- Positions in mm from the mating face, plus toward the other half.
- This body insulates and locks the female half of a 1,000 V outdoor solar connector; it must be flame-retardant.
- It enters a mouth 9.7 x 5 and an 8.1 bore ending at +23, around a 12 sleeve. A 7 x 1.5 O-ring seals in the mouth.
- It latches under two opposite ledges at +7.35, 7.75 from the axis, through passages 5.5 wide. Slots 4.2 wide at a quarter turn must not admit the latches. Pull 50 N; a fork releases from the side.
- Contact: 5.4 tube ending at +17.7, 6.0 collar from -1.3 to -0.3. A 4.0 pin enters it; a test finger must not.
- Steel retainer, 7.7 across: posts stop at -1.1, tabs catch at -12.5.
- M14 x 1.5 nut stops at -14.3. Clamp ring, six keys 2.4 x 0.8, seats at -24.3 on a 10.5 x 4.5 seal plug.
- Room behind the face: 21 diameter. 1,000,000 a year.

The nose decides the resin. It is 22.7 mm long, with only 0.8 mm of wall under the O-ring groove, so I mould it in flame-retardant PA6.

The barrel tapers from 7.9 to 7.8 mm for the 8.1 mm bore. Its 9.5 mm root step centres the O-ring in the mouth. At the tip, a lip 4.8 mm long with a 4.2 mm hole admits the pin, keeps a finger back and stops the contact.

Two arms, 10.8 mm long, carry the hooks. They are 5 mm wide, too wide for the 4.2 mm slots. Thickness falls from 1.3 to 1.0 mm, and a 0.6 mm bend strains the root about 1.8%. The hooks are undercut against a pull and bevelled at the sides for the fork.

The mould splits through the arms, so the grip's pockets open along its pull. At the rear, a groove 0.2 mm deep takes the retainer's tabs. The threaded boss holds the seal seat and six keyways.

The model, in CadQuery:

```python
"""Socket housing. z runs from the back of the rear flange toward the other half; the mating face is at z = 14.3."""

from math import radians, tan
import cadquery as cq

DRAFT, BORE_DRAFT = 1, 0.55
TAPER = tan(radians(BORE_DRAFT))
BLEND, RIM_BLEND, LEAD_IN = 0.3, 0.2, 0.4
BODY_R = 9.4
FLANGE, FACE_FALL = 1.8, 0.17  # a flange's outer face falls toward its rim as draft
SLEEVE_R, CORE_R = 6, 6.6  # PV male: sleeve 12
CHANNEL_X, CHANNEL_FLOOR, RIB_X, FIN = 2, 6.1, 3.4, 1.2
POCKET_Z, POCKET_CORNER = FLANGE + 0.1, 0.7
THREAD_D, PITCH, THREAD_DEPTH, BARE_TURNS = 14, 1.5, 0.92, 4  # ISO M14 x 1.5, 6g
PAD_X, PAD = 1.4, (-5.8, -2.8)  # a flat breaks the thread on each side
BOSS, SEAT_R, SEAT_DEPTH = 10, 5, 4  # threaded boss and the seal's seat in it
KEYS, KEY_W, KEY_H, KEY_PLAY = 6, 2.4, 0.8, 0.2  # they centre the claw ring on the boss and keep it from turning
ENTRY_R, ROOM_R, GUIDE_R = 3.9, 3.85, 3.1  # bores for the cable, the retainer and a contact's collar
CATCH_R, CATCH_RAKE, CATCH_PLAY = 4.1, 12, 0.1  # groove for the retainer's tabs
REAR_FLANGE = [(BODY_R, FLANGE), (BODY_R, FACE_FALL), (THREAD_D / 2 + LEAD_IN, 0), (0, 0)]
GRIP, GRIP_WAIST = 14.3, [(7.5, 6.7), (8.3, 9.9)]
PANEL_X, PANEL, PANEL_DEPTH = 1.6, (2.6, 12.4), 0.2  # sunk in the channel's floor
NOSE, STEP_R, STEP = 22.7, 4.75, (4.1, 5)
NOSE_R, NOSE_TIP_R = 3.95, 3.9
CORD, GROOVE_R, GROOVE_W, GROOVE_Z = 1.5, 3.75, 2.05, GRIP + 2.3  # the mouth squeezes the O-ring by a quarter
NOSE_BORE_R, NOSE_LIP, PIN_HOLE_R = 2.8, 4.8, 2.1  # the lip keeps a finger over 4 from the live socket
ARM, ARM_IN, ARM_OUT, ARM_NECK, ARM_TIP = 10.8, 6.35, 7.65, 1, 7.1
ARM_W = 5  # wider than the channels, so that the halves go together only where they latch
HOOK_Z, HOOK_X, HOOK_LAND = 7.7, 8.35, 0.8
HOOK_BEVEL = 0.9  # on each side, it leads the release fork onto the hook
HOOK_RAKE = 0.15  # hook and ledge are undercut, so that a pull draws them together
SEAL_Z = SEAT_DEPTH - BOSS
TAIL_Z = 4
END_PLAY = 0.2
CRIMP_R = 2.5
COLLAR = (9, 10)
RAMP_END = 11.2
RETAINER_R = 3.45
RETAINER_RING = 2
RETAINER_LEAF = [(0, RETAINER_RING), (0, 2.4), (CRIMP_R - RETAINER_R, 7)]  # closes behind a contact's collar
RETAINER_TAB = [(0, 0), (0, -0.4), (0.42, -4)]  # springs out into the housing's groove
RETAINER_POST = [(0, RETAINER_RING), (0, 7.4)]  # stands on the housing's shoulder
RETAINER_Z = TAIL_Z + COLLAR[0] - END_PLAY - RETAINER_LEAF[-1][1]


def turned(outline):
    """A solid of revolution through (r, z), closed to the axis at both ends."""
    points = [(0, outline[0][1]), *outline, (0, outline[-1][1])]
    return cq.Workplane("XZ").polyline(points).close().revolve()


def pockets(x0, x1, z0, z1, floor):
    """A drafted pocket, sunk along y down to floor, and its mirror images round a housing."""
    top = BODY_R + 0.1
    outline = cq.Sketch().rect(x1 - x0, z1 - z0).vertices().fillet(POCKET_CORNER)
    cut = (
        cq.Workplane("XZ", origin=((x0 + x1) / 2, top, (z0 + z1) / 2))
        .placeSketch(outline)
        .extrude(top - floor, taper=DRAFT)
        .edges("<Y")
        .fillet(POCKET_CORNER / 2)
    )
    if x0 > 0:
        cut = cut.mirror("YZ", union=True)
    return cut.mirror("XZ", union=True)


def threaded_boss():  # threaded all along; only the turns that a loose nut leaves bare are drawn
    r = THREAD_D / 2
    root, flank = r - THREAD_DEPTH, PITCH / 10 + (THREAD_DEPTH + 0.1) * tan(radians(30))
    turn = (
        cq.Workplane("XZ")
        .polyline([(root, -PITCH / 10), (r + 0.1, -flank), (r + 0.1, flank), (root, PITCH / 10)])
        .close()
        .sweep(cq.Wire.makeHelix(PITCH, PITCH, r), isFrenet=True)
        .rotate((0, 0, 0), (0, 0, 1), 180)
    )
    boss = turned([(r - 1, -BOSS), (r, 1 - BOSS), (r, 0)])
    for n in range(BARE_TURNS):
        boss = boss.cut(turn.translate((0, 0, -n * PITCH)))
    return boss.cut(pockets(-PAD_X, PAD_X, *PAD, root - 0.1))


def keys(width, inner_r, outer_r):  # they stand on z = 0
    ring = cq.Workplane("XY").circle(outer_r).circle(inner_r).extrude(3 * KEY_H, both=True)
    return (
        cq.Workplane("XY")
        .polarArray(SEAT_R, 0, 360, KEYS)
        .rect(SEAT_R, width)
        .extrude(KEY_H)
        .intersect(ring)
    )


def rear_bore(front):  # keyways, seal seat, the retainer's groove and shoulder, and the collar's guide
    catch, shoulder = RETAINER_Z + RETAINER_TAB[-1][1] - CATCH_PLAY, RETAINER_Z + RETAINER_POST[-1][1]
    edge, guide = catch - (CATCH_R - ENTRY_R) * tan(radians(CATCH_RAKE)), TAIL_Z + COLLAR[1] + END_PLAY
    bore = turned([(SEAT_R + BLEND, -BOSS), (SEAT_R, 2 * BLEND - BOSS), (SEAT_R - SEAT_DEPTH * TAPER, SEAL_Z),
                   (ENTRY_R + (edge - SEAL_Z) * TAPER, SEAL_Z), (ENTRY_R, edge), (CATCH_R, catch),
                   (ROOM_R, RETAINER_Z), (ROOM_R - (shoulder - RETAINER_Z) * TAPER, shoulder),
                   (GUIDE_R, shoulder), (GUIDE_R - (guide - shoulder) * TAPER, guide), *front])
    return bore.union(keys(KEY_W + KEY_PLAY, ENTRY_R, THREAD_D / 2).translate((0, 0, -BOSS)))


def socket_bores():  # from the rear and from the front
    tip, neck = GRIP + NOSE, TAIL_Z + RAMP_END
    lip = tip - NOSE_LIP
    rear = rear_bore([(NOSE_BORE_R + (lip - neck) * TAPER, neck), (NOSE_BORE_R, lip)])
    return rear, turned([(PIN_HOLE_R, lip), (PIN_HOLE_R + NOSE_LIP * TAPER, tip - LEAD_IN), (PIN_HOLE_R + LEAD_IN, tip)])


front, tip = GRIP - FLANGE, GRIP + NOSE

# grip
housing = (
    cq.Workplane("XZ")
    .moveTo(BODY_R, FLANGE)
    .spline([*GRIP_WAIST, (BODY_R, front)], includeCurrent=True)
    .polyline([(BODY_R, GRIP - FACE_FALL), (STEP_R, GRIP), (0, GRIP), *REAR_FLANGE[::-1]], includeCurrent=True)
    .close()
    .revolve()
    .edges(cq.selectors.RadiusNthSelector(-1))
    .edges("<Z or >Z")
    .fillet(BLEND)
)

# pockets between the ribs and fins, their rims rounded on the waist
housing = (
    housing.cut(pockets(RIB_X, BODY_R + 1, POCKET_Z, GRIP - POCKET_Z, FIN / 2))
    .faces("%REVOLUTION")
    .edges("not %CIRCLE")
    .filter(lambda e: abs(e.Center().y) > FIN / 4)  # not the waist's seam
    .fillet(RIM_BLEND)
    .union(turned([(CORE_R, FLANGE), (SLEEVE_R, front)]))
)

# channels, their rims rounded where they break the outer faces
rim_x = CHANNEL_X + 0.1
housing = (
    housing.cut(pockets(-CHANNEL_X, CHANNEL_X, POCKET_Z, GRIP + 1, CHANNEL_FLOOR))
    .faces()
    .filter(lambda f: f.BoundingBox().xlen > BODY_R / 2)  # wider than a channel
    .edges(cq.selectors.BoxSelector((-rim_x, -BODY_R - 1, 0), (rim_x, BODY_R + 1, GRIP + 1), boundingbox=True))
    .fillet(RIM_BLEND)
    .cut(pockets(-PANEL_X, PANEL_X, *PANEL, CHANNEL_FLOOR - PANEL_DEPTH))
)

# nose
groove = (
    cq.Workplane("XY", origin=(0, 0, GROOVE_Z - GROOVE_W / 2))
    .circle(GROOVE_R + 2 * CORD)
    .circle(GROOVE_R)
    .extrude(GROOVE_W)
    .edges(cq.selectors.RadiusNthSelector(0))
    .fillet(LEAD_IN)
)
housing = housing.union(
    turned([(STEP_R, GRIP), (STEP_R, GRIP + STEP[0]), (NOSE_R, GRIP + STEP[1]),
            (NOSE_TIP_R, tip - BLEND), (NOSE_TIP_R - BLEND, tip)])
).cut(groove)

# latch arms
arms = (
    cq.Workplane("XZ", origin=(0, 0, GRIP))
    .polyline([(ARM_IN - BLEND, -FACE_FALL), (ARM_OUT + BLEND / 2, -FACE_FALL), (ARM_OUT, BLEND),
               (ARM_OUT, HOOK_Z), (HOOK_X, HOOK_Z - HOOK_RAKE), (HOOK_X, HOOK_Z + HOOK_LAND),
               (ARM_TIP + RIM_BLEND, ARM), (ARM_TIP, ARM), (ARM_OUT - ARM_NECK, HOOK_Z), (ARM_IN, BLEND)])
    .close()
    .extrude(ARM_W / 2, both=True)
    .mirror("YZ", union=True)
)

# bevels of the hooks
bevels = (
    cq.Workplane("XY", origin=(0, 0, GRIP + ARM))
    .polyline([(ARM_OUT, ARM_W / 2), (HOOK_X, ARM_W / 2 - HOOK_BEVEL), (HOOK_X, ARM_W / 2)])
    .close()
    .extrude(-ARM / 2)
    .mirror("XZ", union=True)
    .mirror("YZ", union=True)
)

housing = housing.union(arms.cut(bevels)).union(threaded_boss())
for bore in socket_bores():
    housing = housing.cut(bore)

result = housing
```
